- Carries the rotor of a 200 W servo motor and drives the customer's pulley. Positions are in mm behind the flange face.
- Output: plain 14 h6, ending at -30. It passes a 14.5 hole in the flange that ends at -1.5.
- Front bearing: 17 bore, from -0.3 to 9.7, fitted from the front.
- Rear bearing: 12 bore, from 49.5 to 59.5. It locates the shaft.
- Rotor core: bore 17, outside 21, from 14.3 to 38.8, fitted from the rear.
- Encoder hub: bore 7, from 59.5 to 69. An M3 x 8 screw with a 0.8 washer clamps it against the rear bearing's inner ring.
- Between core and rear bearing the shaft turns in a 21.5 hole.
- Loads: 245 N sideways at -25, 74 N of thrust either way, 1.9 N m peak, up to 5000 rpm.
- The rotor runs 0.35 from the stator, so all seats must be true to each other.
- 50,000 a year.

The pulley stresses the shaft most where the 14 mm end meets the front journal: 245 N × 24 mm / 269 mm³ = 22 MPa. C45 carries that easily, even with the notch of the step, and needs no hardening. It is turned, then ground between centres so that all seats share one axis. A grinding wheel cannot make a sharp inner corner, and the radius that it leaves can hold core and bearings off their shoulders. So at 9.7, 14.3 and 49.5 each seat meets its shoulder in a turned relief groove, 1 mm wide and 0.2 mm deep. Under the front bearing the groove leaves 16.6 mm, which the pulley stresses with at most 245 N × 29.7 mm / 449 mm³ = 16 MPa.

The diameters rise from both ends to a 20 mm collar between 9.7 and 14.3. The front bearing stops against it from one side and the core from the other. The core's seat is 17.03 mm, 0.03 tight. Behind it a 16.8 mm neck guides the core before it grips, and gives the rear bearing its shoulder. The neck leaves the core 0.1 mm of play all round, so the core's square edge could catch on a sharp rim at 38.8 and scrape the seat. The seat's last 1.5 mm therefore taper down to the neck. Taper and relief groove leave 22 mm of grip. That presses with about 62 MPa and holds 0.1 × 62 × 1175 mm² × 8.5 mm = 62 N m, over thirty times the peak torque.

The rear journal ends 0.5 mm inside its bearing, and the 7 mm stub 0.5 mm inside the hub. The screw therefore clamps hub and ring, not the shaft's own steps. Its M3 thread starts below a 60° cone, which serves as the rear grinding centre.

CAD program (FreeCAD, mm):

```python
"""Shaft."""

import FreeCAD as App
import Part
from FreeCAD import Vector
from math import radians, tan

SHAFT_D, SHAFT_OUT, SHAFT_CHAMFER, CENTRE_DEPTH = 14 - 0.005, 30, 0.4, 2.6
FRONT_BEARING, REAR_BEARING, JOURNAL_FIT = (17, 35, 10), (12, 32, 10), 0.006
WASHER_Z, FRONT_BEARING_Z, REAR_BEARING_Z = -1.5, -0.3, 49.5
STACK_Z = 14.3
SHEET = 0.35
SHEETS = 70
STACK_L = SHEET * SHEETS
STACK_END_Z = STACK_Z + STACK_L
CORE_BORE, CORE_FIT, COLLAR_D, NECK_D, STUB_D, STUB_PLAY, STUB_THREAD_L = 17, 0.03, 20, 16.8, 7, 0.005, 9
STUB_CENTRE = (5.3, 3.2, 2.6)  # DIN 332-D M3: mouth of the cone, diameter and depth of the relief
CORE_TAPER_L, GROOVE_W, GROOVE_DEPTH = 1.5, 1, 0.2
HUB_Z = REAR_BEARING_Z + REAR_BEARING[2]
DISC_Z = 68
STUB_END_Z = DISC_Z + 0.5


def rounds(d, z0, z1):
    """Disc between two heights."""
    return Part.makeCylinder(d / 2, z1 - z0, Vector(0, 0, z0))


SHAFT_STEPS = [(SHAFT_D, -SHAFT_OUT, WASHER_Z + 0.5),  # diameter, from, to
               (FRONT_BEARING[0] + JOURNAL_FIT, WASHER_Z + 0.5, FRONT_BEARING_Z + FRONT_BEARING[2]),
               (COLLAR_D, FRONT_BEARING_Z + FRONT_BEARING[2], STACK_Z),
               (CORE_BORE + CORE_FIT, STACK_Z, STACK_END_Z - CORE_TAPER_L),
               (NECK_D, STACK_Z + STACK_L, REAR_BEARING_Z),
               (REAR_BEARING[0] + JOURNAL_FIT, REAR_BEARING_Z, HUB_Z - 0.5),
               (STUB_D - STUB_PLAY, HUB_Z - 0.5, STUB_END_Z)]

mouth, relief, relief_l = STUB_CENTRE
steps = [rounds(*step) for step in SHAFT_STEPS]
steps.append(Part.makeCone((CORE_BORE + CORE_FIT) / 2, NECK_D / 2, CORE_TAPER_L,
                           Vector(0, 0, STACK_END_Z - CORE_TAPER_L)))  # leads the core from the neck onto its seat
shaft = steps[0].multiFuse(steps[1:]).removeSplitter()
rims = [face for face in shaft.Faces if isinstance(face.Surface, Part.Plane)]
shaft = shaft.makeChamfer(SHAFT_CHAMFER, [face.OuterWire.Edges[0] for face in rims])
for d, z in [(FRONT_BEARING[0] + JOURNAL_FIT, FRONT_BEARING_Z + FRONT_BEARING[2] - GROOVE_W),
             (CORE_BORE + CORE_FIT, STACK_Z),
             (REAR_BEARING[0] + JOURNAL_FIT, REAR_BEARING_Z)]:  # relief grooves, where the grinding wheel runs out
    groove = rounds(d + 1, z, z + GROOVE_W).cut(rounds(d - 2 * GROOVE_DEPTH, z, z + GROOVE_W))
    shaft = shaft.cut(groove)
shaft = shaft.removeSplitter()
shaft = shaft.cut(rounds(3, STUB_END_Z - STUB_THREAD_L, STUB_END_Z))
shaft = shaft.cut(rounds(relief, STUB_END_Z - relief_l, STUB_END_Z))
shaft = shaft.cut(Part.makeCone(mouth / 2, 0, mouth / 2 / tan(radians(30)),
                                Vector(0, 0, STUB_END_Z), Vector(0, 0, -1)))
shaft = shaft.cut(Part.makeCone(CENTRE_DEPTH * tan(radians(30)), 0, CENTRE_DEPTH,
                                Vector(0, 0, -SHAFT_OUT)))  # centre hole

result = shaft
Part.show(result)
```
